- Closes the gear case on the right wheel arm of a robot vacuum and steadies the outer ends of its gears.
- Datum: the wheel's axis and the case's rim face; x forward, z up, depth inward from the rim.
- Case: 19 mm radius round (0, 0), (15.9, 12.1) and (35.8, 14.3), plus a box at x 38 to 61.3, z −7 to 19. Fixings at (24, −6), (−8, 18.5), (−14, −14.5).
- Steel gear pins, 2 mm, at (15.9, 12.1) and (35.8, 14.3); they end 1.7 outside the rim.
- The gears on them end at depths 5.0 and 0.6, and need about 0.2 of room at the cover.
- Output gear on the wheel's axis: a bore tapering from 4.6 to 4.5 between depths 9.4 and 13.2.
- Peak tooth force there: 0.6 N·m / 16 mm = 38 N, shared with a bush in the case.
- Outside room from the rim: 4.1, but only 2.6 above z 26, where the case passes the deck. Grease inside, grit outside. 500,000 a year.

The cover is also a bearing for acetal gears, so I mould it in nylon 6, which runs well against acetal.

It is a 1.6 mm plate that follows the case's outline, with four 2.5 mm screw holes. On the wheel's axis a tapered stub reaches 13.2 mm inward into the output gear's bore, with just under 0.2 mm of play, and keeps the gear from tilting in its bush. The stub is cored from outside, 2 mm wide and 9 deep, so that it doesn't leave a sink mark.

Each gear pin enters a 2.1 mm blind hole, so both its ends are held. The pins stand out past the 1.6 mm plate, so two low bosses outside cover them and keep grit out. They reach 3 mm from the rim, and end below z 17, so they stay clear of the deck. Inside, a spacer 4.8 mm high at one pin and one of 0.4 at the other end 0.2 mm short of the gears.

The fourth hole, at (62.5, 10) in a 5 mm lobe like the others, keeps grit out in front. With the case's three fixings alone, the edge there would reach 42 mm past the line through the two nearest screws, and nothing would hold a 1.6 mm nylon plate flat on the rim so far out. With the fourth, no edge reaches more than 20 mm past the line through two neighbouring screws. An overhang's stiffness falls with the cube of its reach, so the worst edge is about nine times as stiff (2.1³). I ask the case's designer for a 5.4 mm boss under this hole, up to the rim, with a 1.85 mm pilot hole 6.5 deep for a 2.2 x 6.5 screw.

CAD program (OpenSCAD, mm):

```openscad
// Right arm cover.
//
// x points forward, y up and z outward; the wheel's axis is at (0, 36), and the case's rim at z = 144.4.

$fn = 96;

SHORT_DRAFT = 1;
SMALL_CLEAR = 2.5;
WHEEL_D = 72;
AXLE = [0, WHEEL_D / 2];
WHEEL_MOTOR = [54, 42];
MODULE = 0.8;
PINION_TEETH = 10;
GEAR_TEETH = 40;
ARM_RIM = 144.4;
ARM_FACE = 146;
ARM_R = 19;
LAYERS = [131.2, 135.6, 140];
ARM_SCREWS = [[24, 30], [-8, 54.5], [-14, 21.5], [62.5, 46]];  // the last holds the front edge on the rim
GEAR_PIN_END = 146.1;
eps = 0.01;

function polar(r, angle, at = [0, 0]) = at + r * [cos(angle), sin(angle)];
function bearing(a, b) = atan2(b[1] - a[1], b[0] - a[0]);

STAGE = MODULE * (PINION_TEETH + GEAR_TEETH) / 2;
ARCH = acos((norm(WHEEL_MOTOR - AXLE) - STAGE) / (2 * STAGE));
SECOND_GEAR = polar(STAGE, bearing(AXLE, WHEEL_MOTOR) + ARCH, AXLE);
FIRST_GEAR = polar(STAGE, bearing(WHEEL_MOTOR, AXLE) - ARCH, WHEEL_MOTOR);

module rect(x0, x1, y0, y1, r) {
    translate([x0 + r, y0 + r])
        offset(r = r)
            square([x1 - x0 - 2 * r, y1 - y0 - 2 * r]);
}

module discs(d, places) {
    for (at = places)
        translate(at) circle(d = d);
}

// A round boss or bore from z0 to z1, narrowing by the draft; it starts eps before z0.
module round_prism(d, at, z0, z1, draft = 0) {
    height = abs(z1 - z0);
    translate([at[0], at[1], z0])
        rotate([z1 < z0 ? 180 : 0, 0, 0])
            translate([0, 0, -eps])
                cylinder(h = height + eps,
                         r1 = d / 2 + eps * tan(draft),
                         r2 = d / 2 - height * tan(draft));
}

module arm_outline(by = 0) {
    discs(2 * (ARM_R - by), [AXLE, SECOND_GEAR, FIRST_GEAR]);
    rect(WHEEL_MOTOR[0] - 16 + by, WHEEL_MOTOR[0] + 7.3 - by,
         WHEEL_MOTOR[1] - 13 + by, WHEEL_MOTOR[1] + 13 - by, 5 - by);
}

difference() {
    union() {
        translate([0, 0, ARM_RIM])
            linear_extrude(height = ARM_FACE - ARM_RIM) {
                arm_outline(0.1);
                discs(5, ARM_SCREWS);
            }
        round_prism(4.75, AXLE, ARM_RIM, LAYERS[0], SHORT_DRAFT);  // the output gear's outer bearing
        round_prism(5, SECOND_GEAR, ARM_RIM, LAYERS[2] - 0.4, SHORT_DRAFT);
        round_prism(5, FIRST_GEAR, ARM_RIM, ARM_RIM - 0.4);
        for (at = [FIRST_GEAR, SECOND_GEAR])
            round_prism(5, at, ARM_FACE, ARM_FACE + 1.4);
    }
    for (at = [FIRST_GEAR, SECOND_GEAR])
        round_prism(2.1, at, LAYERS[1], GEAR_PIN_END + 0.2);
    for (at = ARM_SCREWS)
        round_prism(SMALL_CLEAR, at, ARM_RIM, ARM_FACE + eps);
    round_prism(2, AXLE, ARM_FACE, ARM_FACE - 9, SHORT_DRAFT);
}
```
